- Fixed column of a hand piston pump for acids. It surrounds the pump cylinder, guides the sliding grip sleeve and carries the stop that ends the stroke.
- Heights are from the top of the cylinder's foot.
- Cylinder: 17 mm outside, up to 89 mm.
- Below: it stands in a 25 mm socket whose rim is at 2.5 mm. A union nut with a 21.3 mm hole presses down at 3 mm and must clamp the cylinder's foot through this part.
- Sleeve: slides and turns by a 21.3 mm guide hole. A slider inside it comes within 10.67 mm of the axis.
- Stop ring at the top: a 21 mm socket from 98.3 mm to its floor at 106.5 mm.
- Users may pull or shove the stop with 100 N. A pull reaches the stop ring through the slider, on one side, about 12.5 mm off the axis.
- Not in the liquid, but near acid vapour; 15 to 40 °C.
- 3,000 a year.

This column must be slim enough for the slider to pass and still take 100 N. An outside of 21 mm leaves the slider 0.17 mm and the sleeve's guide 0.15 mm a side. The tube is dry, so moulded polypropylene serves.

The length is the difficulty. With 0.55° of draft, one core through all 106.5 mm would leave a 0.9 mm wall at its wide end. Two cores that meet halfway leave 1.9 mm in the middle and 1.4 mm at the ends. There a 100 N pull gives 100 / 86 mm² = 1.2 MPa. As the slider pulls 12.5 mm off the axis, bending adds up to 1250 Nmm / 394 mm³ = 3.2 MPa. Polypropylene yields at about 30 MPa, so it bears the 4.4 MPa in all. The 17.2 mm waist also steadies the cylinder, with 0.1 mm a side.

The foot is 24.8 mm across and 3 mm thick. It stands 0.5 mm above the socket's rim, so the nut bears on it and not on the block. A flat, 0.6 mm deep, sinks the gate scar, which would otherwise jam in the 0.1 mm gap round the foot.

The part in OpenSCAD (millimetres):

```openscad
// Support tube.

$fn = 96;

TAPER = 0.55;  // degrees of draft on deep walls
DRAFT = tan(TAPER);
BOTTLE_H = 225;
SOCKET_H = 50.5;
PER_ML = 7;
MOST_ML = 10;
CYLINDER_D = 17;
FOOT_D = 24.8;
FOOT_H = 3;
SUPPORT_D = 21;
STOP_RING_SOCKET = 8.2;
SLOT_Z = 332;
STOP_L = 12.6;
TRAVEL = PER_ML * (MOST_ML - 1);
CYLINDER_Z = BOTTLE_H + SOCKET_H;
SUPPORT_Z = CYLINDER_Z + FOOT_H;
STOP_RING_Z = SLOT_Z + TRAVEL / 2 + STOP_L / 2 + PER_ML;
SUPPORT_L = STOP_RING_Z + STOP_RING_SOCKET - SUPPORT_Z;

// The gate scar, sunk in the rim of a foot.
module gate_flat() {
    translate([FOOT_D / 2, 0, 0])
        cube([1.2, FOOT_D, FOOT_D], center = true);
}

r = SUPPORT_D / 2;
waist = CYLINDER_D / 2 + 0.1;
mouth = waist + DRAFT * SUPPORT_L / 2;

difference() {
    rotate_extrude()
        polygon([
            [mouth, 0],
            [FOOT_D / 2, 0],
            [FOOT_D / 2, FOOT_H],
            [r, FOOT_H],
            [r, SUPPORT_L - 0.5],
            [r - 0.5, SUPPORT_L],
            [mouth, SUPPORT_L],
            [waist, SUPPORT_L / 2]
        ]);
    gate_flat();
}
```
